Two of these lift each clockwise rotor (seen from above) of a toy quadcopter flown indoors by children, so a blade must swing away and not break when it hits something. Each hangs on a 2.0 mm pin 5.6 mm from the rotor axis, between two plates 2.6 mm apart with round ends about 3.2 mm beyond the pin; the nearest part of the body stands 44 mm from the rotor axis, and the arm's highest point lies 3.7 mm below the top face of the lower plate. A blade gives 0.08 N in hover at 9,100 rpm and 0.14 N at 12,000 rpm, and 800,000 are needed a year.

PP bends a long way before it breaks and weighs little, and moulding gives the twisted section at no extra cost.

The tip is 35 mm from the pin, so the rotor measures 81 mm. A large, slow disc needs the least power, and this leaves over 3 mm to the body. The straight edge leads. The chord is 11 mm at its widest and about 8 mm at the tip. Pitch falls from 19° a third of the way out to 9° at the tip, so each part of that stretch advances about 40 mm a turn and works evenly. Nearer the eye the blade flattens to pass between the plates, and lifts little. The section is about 0.9 mm thick and cambered, with a round nose and a 0.3 mm trailing edge that still fills in the mould.

The eye is 6.2 mm across and 2.2 mm high, with 0.2 mm of play on the pin and above and below, so the spin flings the blade straight. At 12,000 rpm about 0.29 g at 20 mm pulls with 9.2 N. Over the eye's 8.8 mm² that is 1.0 MPa.

The model, in CadQuery:

```python
"""Blade A."""

import math
import cadquery as cq

PLAY = 0.2
CHAMFER = 0.3
PIN = 2.0
EYE_DIAMETER, EYE_HEIGHT = 6.2, 2.2
BLADE_ROWS = [(1.5, -2.3, 2.2, 1.1, 0, 0.02, 1.9, 1.4), (4.9, -3.2, 4.15, 1.3, 7, 0.1, 1.35, 0.7), (8.3, -3.5, 6.55, 1.4, 16, 0.35, 1.05, 0.35),
              (11.7, -3.55, 7.6, 1.45, 19, 0.55, 0.95, 0.3), (15.1, -3.6, 7.2, 1.5, 18, 0.6, 0.9, 0.3), (18.5, -3.6, 6.6, 1.5, 16, 0.55, 0.9, 0.3),
              (21.9, -3.6, 6.05, 1.5, 14, 0.5, 0.9, 0.3), (25.3, -3.65, 5.5, 1.5, 12.5, 0.45, 0.9, 0.3), (28.7, -3.65, 5.0, 1.45, 11, 0.4, 0.9, 0.3),
              (32.1, -3.7, 4.45, 1.45, 10, 0.35, 0.9, 0.3), (35.5, -3.7, 3.9, 1.4, 9, 0.3, 0.9, 0.3)]
BLADE_NOSE, BLADE_TAPER = 1.5, 3.0
BLADE_TIP, BLADE_TIP_RADIUS = [(35, -3.85), (35, 4.1)], 1.8


def tan(degrees):
    return math.tan(math.radians(degrees))


def camber_point(row, share):
    """The point of a section's mean line at that share of the chord."""
    x, lead, trail, height, pitch, camber = row[:6]
    return cq.Vector(x, lead + share * (trail - lead), height - share * (trail - lead) * tan(pitch) + 4 * camber * share * (1 - share))


def aerofoil(row):
    """A section with an elliptic nose, and a parabolic taper to its trailing edge."""
    chord, (thick, land) = row[2] - row[1], row[6:]
    shares = [(1 - math.cos(math.pi * k / 16)) / 2 for k in range(17)]
    nose = lambda s: math.sqrt(1 - max(0, 1 - s * chord / BLADE_NOSE) ** 2)
    taper = lambda s: (thick - land) * max(0, 1 - (1 - s) * chord / BLADE_TAPER) ** 2
    halves = [cq.Vector(0, 0, nose(s) * (thick - taper(s)) / 2) for s in shares]
    back, face = ([camber_point(row, s) + half * side for s, half in zip(shares, halves)] for side in (1, -1))
    sides = [cq.Edge.makeSpline(points, parameters=list(range(len(points)))) for points in (back, face)]
    return cq.Wire.assembleEdges([sides[0], cq.Edge.makeLine(back[-1], face[-1]), sides[1]])


def make_blade_a():
    """Turns clockwise, seen from above: the straight edge at -y leads. The origin is under the middle of its eye."""
    outline = (
        cq.Workplane("XY", origin=(0, 0, -8))
        .polyline([(0, -4.5), *BLADE_TIP, (0, 11)])
        .close()
        .extrude(16)
        .edges("|Z")
        .fillet(BLADE_TIP_RADIUS)
    )
    eye = (
        cq.Workplane("XY")
        .circle(EYE_DIAMETER / 2)
        .extrude(EYE_HEIGHT)
        .faces(">Z")
        .workplane()
        .cskHole(PIN + PLAY, PIN + PLAY + 2 * CHAMFER, 90)
    )
    blade = cq.Workplane(obj=cq.Solid.makeLoft([aerofoil(row) for row in BLADE_ROWS]))
    return blade.intersect(outline).union(eye)


result = make_blade_a()
```
